- Keeps the inner rings of two 6205 ball bearings apart in a robot's wrist pivot.
- The outer rings rest on two shoulders, 36 mm apart, in a housing. Between the shoulders the housing's bore is 46 mm.
- A 25 mm shaft, with a 1 mm chamfer at its tip, is pushed through after both bearings are in. Nobody can reach the sleeve then.
- An M8 screw clamps the stack with about 20 kN.
- The sleeve may touch the inner rings only, up to 32 mm diameter.
- 200 a year.

The length must match the shoulders: 36 mm, or the clamping would load the balls sideways. I turn the sleeve and face it to that length.

The ends are 32 mm in diameter, so they press on the inner rings and clear everything else. With a 25.1 mm bore the ring area is 309 mm², and 20 kN makes 65 MPa. C45 takes that without settling.

A plain 32 mm sleeve would drop 7 mm in the 46 mm bore and block the shaft. So the middle 30 mm is left thicker, as a belt of 45 mm diameter. The sleeve can then sink only 0.5 mm, and the shaft's chamfer lifts it into line. The belt ends 3 mm short of each bearing, clear of the outer rings and seals.

CAD program (CadQuery, mm):

```python
"""Wrist sleeve."""

import cadquery as cq

BEARING = {"6205": (25, 52, 15)}
BOSS_L = 74
BOSS_BORE = 46
WRIST_SUNK = 4
SEAT_DEPTH = {"6205": BEARING["6205"][2] + WRIST_SUNK}

half = BOSS_L / 2 - SEAT_DEPTH["6205"]

result = (
    cq.Workplane("XY")
    .circle(32 / 2)
    .extrude(half, both=True)
    .circle((BOSS_BORE - 1) / 2)
    .extrude(half - 3, both=True)
    .faces(">Z")
    .workplane(origin=(0, 0, 0))
    .hole(25.1)
)
```
